This gear slows a small motor 3.8 : 1 and carries a toy quadcopter's propeller on top. All heights in mm from the upper shaft bush's top face.

Pinion: 10 teeth, module 0.3, 20°, profile shift +0.3, on an axis 7.25 away, from 0.6 to 4.0. Shaft: steel, knurled, 1.8 across, its tip at 6.8; the gear is pressed on and then floats 0.2 either way, resting on the bush when still. Keep within radius 6.1. Beyond radius 3.7, clip heads stand up to 0.9. A lid at 4.5 to 5.2 has a hole 4.5 across. Propeller: it seats at 12.0 in a tapered socket, 3.58 across there and opening downward by 0.6° a side, with two flats over the top 3.6, 3.1 apart at their lower end. A 1.4 mm screw enters from above, 3.2 deep.

Torque is 2 mN m running and 11 mN m stalled, lift 0.42 N, speed 12,750 rpm. 400,000 a year, no lubrication in service.

Running dry at this speed calls for acetal, moulded with teeth and bore in the same half of the tool so that they run true.

The ratio gives 38 teeth. Their profile shift of -0.3 answers the pinion's +0.3. The face is 1.6 mm wide, well inside the pinion's length, so the float never uncovers it. A stall puts 11/5.7 = 1.9 N on a tooth, roughly 12 MPa in bending, far below what acetal bears. Six holes lighten the disc.

Above it rises a stem that tapers to 3.6 mm, a push fit that centres the propeller. Two flats, 3 mm apart at their foot, take the torque, so the screw only holds the propeller down. Its pilot hole is 1.05 mm across and 4 mm deep.

From below, a 1.76 mm bore grips the knurl. Its floor stops on the shaft's tip, which sets the end float by itself. The hub under the disc is 3.7 mm across and passes inside the clip heads.

The part in CadQuery (millimetres):

```python
"""Main gear. The upper shaft bush's top face, from which the brief counts its heights, lies at z = 24.6 here."""

import math
import cadquery as cq

FINE_DRAFT = 0.6  # ribs, bosses and bores
LEAD_IN = 0.3
SMALL_L = 4
SMALL_PILOT = 1.05
MODULE = 0.3
GEAR_Z = 38
SHIFT = 0.3
BACKLASH = 0.03
DECK = 23.6  # the motor's front face
DECK_TOP = DECK + 0.8
TIGHT = 0.04  # press fits in plastic, on the diameter
BUSH_PROUD = 0.2
KNURL_D = 1.8
SHAFT_TOP = 31.4
FLOAT = 0.2
GEAR_LOW, GEAR_W, GEAR_HUB, GEAR_HOLES, GEAR_HOLE_R, GEAR_HOLE_D = 26.1, 1.6, 3.7, 6, 3.45, 1.5
STEM_D = 3.6
FLATS = 3.0
FLATS_LOW = 33
PROP_SEAT = 36.6


def tan(degrees):
    return math.tan(math.radians(degrees))


def polar(radius, degrees):
    return radius * math.cos(math.radians(degrees)), radius * math.sin(math.radians(degrees))


def pilot(d, mouth, floor):
    """A cored hole with a lead-in at its mouth."""
    way = math.copysign(1, floor - mouth)
    return (
        cq.Workplane("XZ")
        .polyline([(0, mouth), (d / 2 + LEAD_IN / 2, mouth), (d / 2, mouth + way * LEAD_IN), (d / 2, floor), (0, floor)])
        .close()
        .revolve(360, (0, 0), (0, 1))
    )


def teeth(count, shift, z):
    """The outline, at the height z, of an involute wheel of 20 degrees with a tooth on +x."""
    pitch = MODULE * count / 2
    base, root, tip = pitch * math.cos(math.radians(20)), pitch - MODULE * (1.25 - shift), pitch + MODULE * (1 + shift)
    involute = lambda r: math.sqrt((r / base) ** 2 - 1) - math.acos(base / r)
    thick = MODULE * (math.pi / 2 + 2 * shift * tan(20)) - BACKLASH
    half = lambda r: math.degrees(thick / 2 / pitch + involute(pitch) - involute(max(r, base)))
    start = max(base, root)
    middle = (2 * start + tip) / 3
    step = 360 / count
    wheel = cq.Workplane("XY", origin=(0, 0, z)).moveTo(*polar(root, half(root) - step))
    for k in range(count):
        mid = k * step
        wheel = wheel.lineTo(*polar(root, mid - half(root)))
        if root < base:
            wheel = wheel.lineTo(*polar(base, mid - half(base)))
        wheel = (
            wheel.threePointArc(polar(middle, mid - half(middle)), polar(tip, mid - half(tip)))
            .lineTo(*polar(tip, mid + half(tip)))
            .threePointArc(polar(middle, mid + half(middle)), polar(start, mid + half(start)))
        )
        if root < base:
            wheel = wheel.lineTo(*polar(root, mid + half(root)))
    return wheel.close()


GEAR_SEAT = DECK_TOP + BUSH_PROUD + FLOAT


def make_main_gear():
    gear = (
        teeth(GEAR_Z, -SHIFT, GEAR_LOW)
        .extrude(GEAR_W)
        .polarArray(GEAR_HOLE_R, 0, 360, GEAR_HOLES)
        .circle(GEAR_HOLE_D / 2)
        .cutThruAll()
    )
    hub = cq.Workplane("XY", origin=(0, 0, GEAR_SEAT)).circle(GEAR_HUB / 2).extrude(GEAR_LOW - GEAR_SEAT)
    stem_low = GEAR_LOW + GEAR_W
    stem_l = PROP_SEAT - stem_low
    stem = cq.Solid.makeCone(STEM_D / 2 + stem_l * tan(FINE_DRAFT), STEM_D / 2, stem_l, cq.Vector(0, 0, stem_low))
    gear = gear.union(hub).union(cq.Workplane(obj=stem))
    gear = gear.faces(">Z").edges().chamfer(0.2)

    low, high = FLATS_LOW - 0.3, PROP_SEAT + 1
    grown = 2 * (high - low) * tan(FINE_DRAFT)
    for side in (1, -1):  # the flats that drive the propeller
        flat = (
            cq.Workplane("XY", origin=(0, side * (FLATS / 2 + 1), low))
            .rect(2 * GEAR_HUB, 2)
            .workplane(offset=high - low)
            .rect(2 * GEAR_HUB + grown, 2 + grown)
            .loft(ruled=True)
        )
        gear = gear.cut(flat)

    gear = gear.cut(pilot(KNURL_D - TIGHT, GEAR_SEAT, SHAFT_TOP))  # pressed home, the floor stops on the shaft's tip and leaves the end float
    return gear.cut(pilot(SMALL_PILOT, PROP_SEAT, PROP_SEAT - SMALL_L))


result = make_main_gear()
```
